Behind the thin bumper skirt of a driverless truck we need something stiff, so that the rubber contact edge is squeezed and the skirt is not dented. The truck can push with 1.33 kN.

Origin: centre line, inner face of the front skin, y rearward. The skin's inside is 846 mm wide, with front corners of 118 mm radius. The contact edge's middle is near z = 77 above the floor.
- Two props, 20 mm wide, stand at x = ±138. Their faces are at y = 28, with an M6 thread at z = 84.
- The steered drive sweeps a radius of 110 about a point at y = 123.
- At each side, a wall at y = 201 to 211 has an open notch, x = 394 outward, z = 73 to 95. Frame plates stop the ends at y = 211 and, from y = 166 rearward, at x = 417.
- Front scanners sit inboard of x = 390 near y = 70.

It must come off to the front, to free drive and castors. One a truck, 1,000 a year.

One flat piece, cut from 20 mm S355 plate, goes round the front and both corners. Bending a bar would need two matched corners; the laser cuts the outline directly, 28 mm deep at the front and 27 at the sides.

The drive's sweep sets the weak point. A cut of 113 mm radius leaves 3 mm of clearance and only 10 mm of depth in the middle. With 256 mm between the props and the ends taken as free, 1.33 kN makes 85 N m, or 256 MPa. S355 holds that; mild steel would yield. It suits docking contact, not a crash at speed.

The ends slip into the notches with 1 mm of play above and below, and come to rest on the frame after 1 mm rearward or 0.5 mm sideways. So two M6 screws are enough to hold the beam. Their 7.5 mm holes are drilled through its depth in a jig, and pockets 4 mm deep sink their button heads, 3.3 mm high, behind the skirt. A cap screw's 6 mm head would stand out.

The model, in build123d:

```python
"""Bumper beam. Backs the skirt round the front and both corners, and is screwed on, so that drive and castors still come out.

It bears on the two props; its ends stand in the notches of the side walls, and stop on the frame plates behind and outside them.
Here the skin's inner face lies on y = -338, and z = 0 is the beam's underside, 74 mm above the floor."""

from build123d import *

HALF = 425
FRONT = -340
CORNER = 120
SKIN = 2
INSIDE, INSIDE_FRONT = HALF - SKIN, FRONT + SKIN  # the faces that the skin lies on
PANEL_HOLE = 7.5
BEAM_DEEP = 28
BEAM_PLAY = 1
BEAM_LEG_X = 395
BEAM_CHAMFER = 38
BEAM_RECESS = 4
BEAM_SWEEP = 113
HEAVY = 20
POST_T, POST_W = 6, 45  # thickness and width of the frame plate outside each end
FRAME_HALF = INSIDE - POST_T
BULK_Y = -127
PILLAR_X = 138
AXIS_Y = -215
SIDES = (1, -1)
Y = Vector(0, 1, 0)
CUT = Mode.SUBTRACT


def outline(*corners):
    """A polygon; a corner's third number rounds it."""
    with BuildSketch() as face:
        Polygon(*[corner[:2] for corner in corners], align=None)
        for x, y, *radius in corners:
            if radius and radius[0]:
                fillet(face.vertices().sort_by_distance((x, y, 0))[0], radius[0])
    return face.sketch


def symmetric(*corners):
    """A polygon from the corners of its right half."""
    return outline(*corners, *[(-x, *rest) for x, *rest in reversed(corners) if x])


def facing(at, way):
    """A place whose z axis points that way."""
    return Plane(at, z_dir=way).location


def piercing(d, depth):
    """A plain hole from z = 0 down."""
    return Solid.make_cylinder(d / 2, depth, Plane(origin=(0, 0, 0), z_dir=(0, 0, -1)))


def both(*points):
    """The points, and their images on the left."""
    return [(side * x, *rest) for side in SIDES for x, *rest in points]


BEAM_BACK = INSIDE_FRONT + BEAM_DEEP

side, leg, end, post = INSIDE - BEAM_PLAY, FRAME_HALF - BEAM_PLAY / 2, BULK_Y - BEAM_PLAY, BULK_Y - POST_W
outside = [(side, INSIDE_FRONT, CORNER - SKIN), (side, post - 20), (leg, post - 5), (leg, end, 4)]
inside = [(BEAM_LEG_X, end, 4), (BEAM_LEG_X, BEAM_BACK + BEAM_CHAMFER, 12), (BEAM_LEG_X - BEAM_CHAMFER, BEAM_BACK, 12)]
with BuildPart() as beam:
    with BuildSketch():
        add(symmetric(*outside, *inside))
        with Locations((0, AXIS_Y)):  # the steered wheel's sweep
            Circle(BEAM_SWEEP, mode=CUT)
        with Locations(*both((PILLAR_X, INSIDE_FRONT))):  # the screws' heads lie behind the skirt
            RectangleRounded(20, 2 * BEAM_RECESS, 3, mode=CUT)
    extrude(amount=HEAVY)
    with Locations(*[facing(at, Y) for at in both((PILLAR_X, BEAM_BACK, HEAVY / 2))]):
        add(piercing(PANEL_HOLE, BEAM_DEEP), mode=CUT)

result = beam.part
```
